This roof member links the cross beam of a six-rotor manned aircraft to its left rear arm, and carries the power leads. Datum: floor under the cross beam; x left, y aft, z up, in mm.

- Axis from (309, 30, 1125), on the beam's aft face, to a corner at (130, 1090, 1125). There a 60 square arm leaves at 54° off the tail.
- A rear pillar is welded underneath, centred on (140, 1016). Its bore is 26 wide by 68 long, the length along y.
- Six 10 mm leads come up that bore; four run forward to the beam, two aft. They must be drawn in by hand.
- Two 5 mm leads leave inboard at y 190.
- A cleat sits outboard at y 590, on two 4.8 rivets 42 apart.
- The rear rotor lifts 720 N at (832, 1600). A cross tie at y 1055 takes the twist.
- 20 a year.

A 60 × 60 × 3 tube matches the beam and the arm, so the corner is one mitre of about 32° on each piece. The front end is cut 9.6° off square.

The opening over the pillar is 66 × 26, turned to follow the pillar instead of the rail. It stays within the pillar's bore, so the weld around it is whole. Two 40 mm hand holes in the top, 70 and 950 mm from the front, sit near the turns where leads have to be guided. A 22 mm hole inboard takes a grommet for the thin leads.

The rear hand hole is the weakest section. The cross tie runs straight across, so it takes roll but no pitch, and the rotor stands 0.584 m aft of the pillar. The rail's moment peaks over the pillar, at 720 N × 0.584 m / cos 9.6° = 426 N m, and falls off forward, so over 7.0 cm³ the hole sees at most 61 MPa; welded 6061 yields at about 115. The tube is sawn, drilled and milled. The opening below and the hand holes above make it a left-hand piece.

CAD program (FreeCAD, mm):

```python
"""Rear rail left. Drawn in its own axes: the origin is on the tube's axis at the front end, (309, 30, 1125) from the aircraft's datum; x runs aft along the tube, y inboard, z up."""

import math
import FreeCAD as App
import Part
from FreeCAD import Vector

X, Y, Z = Vector(1, 0, 0), Vector(0, 1, 0), Vector(0, 0, 1)
ARM, ARM_WALL = 60, 3
FRAME_WIDTH, FRAME_DEPTH, WALL = 30, 60, 2
ARM_Z = 1125
ROOF_Z = ARM_Z - ARM / 2
REAR_CORNER = (130, 1090)
REAR_SPLAY = 54
RAIL_X = 309
FRAME_IN = 125
FRAME_X = FRAME_IN + FRAME_WIDTH / 2
RECLINE = 35
PILLAR_TOP = (1053, ROOF_Z)
RIVET_HOLE = 4.9
CLEAT_RIVET = 21
CLEAT_Y = (-313, 590)
GROMMET = 22
HAND_HOLE = 40
REAR_HAND_HOLES = (70, 950)


def cos(angle):
    return math.cos(math.radians(angle))


def tan(angle):
    return math.tan(math.radians(angle))


RAIL_ROOT = Vector(RAIL_X, ARM / 2, ARM_Z)
CORNER = Vector(*REAR_CORNER, ARM_Z)
LENGTH = (CORNER - RAIL_ROOT).Length
LEAN = math.degrees(math.atan2(RAIL_ROOT.x - CORNER.x, CORNER.y - RAIL_ROOT.y))  # the rail's angle to the aircraft's y axis
START_MITRE, END_MITRE = LEAN, (REAR_SPLAY + LEAN) / 2
RAIL_PLACE = App.Placement(RAIL_ROOT, App.Rotation(Z, 90 + LEAN))


def station(y):
    """How far along the tube its axis reaches that y."""
    return (y - RAIL_ROOT.y) / cos(LEAN)


def mitred_bar(size):
    """A square bar along the x axis, with both ends cut to the rail's mitres."""
    h = size / 2
    a, b = h * tan(START_MITRE), h * tan(END_MITRE)
    corners = [Vector(-a, -h, -h), Vector(LENGTH - b, -h, -h), Vector(LENGTH + b, h, -h), Vector(a, h, -h)]
    return Part.Face(Part.makePolygon(corners + corners[:1])).extrude(Z * size)


def bore(d, at, along):
    """A drilled hole through one wall: its diameter, its mouth and the way in."""
    return Part.makeCylinder(d / 2, ARM_WALL + 1, at, along)


HUB_PORT_Y = 190
holes = [bore(RIVET_HOLE, Vector(station(CLEAT_Y[1]) + s * CLEAT_RIVET, -ARM / 2, 0), Y) for s in (1, -1)]
holes += [bore(HAND_HOLE, Vector(x, 0, ARM / 2), -Z) for x in REAR_HAND_HOLES]
holes.append(bore(GROMMET, Vector(station(HUB_PORT_Y), ARM / 2, 0), -Y))

# The middle of the rear pillar's top, on the underside of the rail
RAIL_FLOOR = RAIL_PLACE.inverse().multVec(Vector(FRAME_X, PILLAR_TOP[0] - FRAME_DEPTH / 2 / cos(RECLINE), PILLAR_TOP[1]))
port_length, port_width = 66, FRAME_WIDTH - 2 * WALL  # inside the pillar's bore, so that its weld is whole
port = Part.makeBox(port_length, port_width, ARM_WALL + 1, Vector(-port_length / 2, -port_width / 2, 0))
port = port.makeFillet(7.5, [e for e in port.Edges if e.BoundBox.ZLength > 1])
port = port.transformed(App.Placement(RAIL_FLOOR, App.Rotation(Z, -LEAN)).toMatrix())

rail = mitred_bar(ARM).cut(mitred_bar(ARM - 2 * ARM_WALL))
result = rail.cut(holes + [port])
Part.show(result)
```
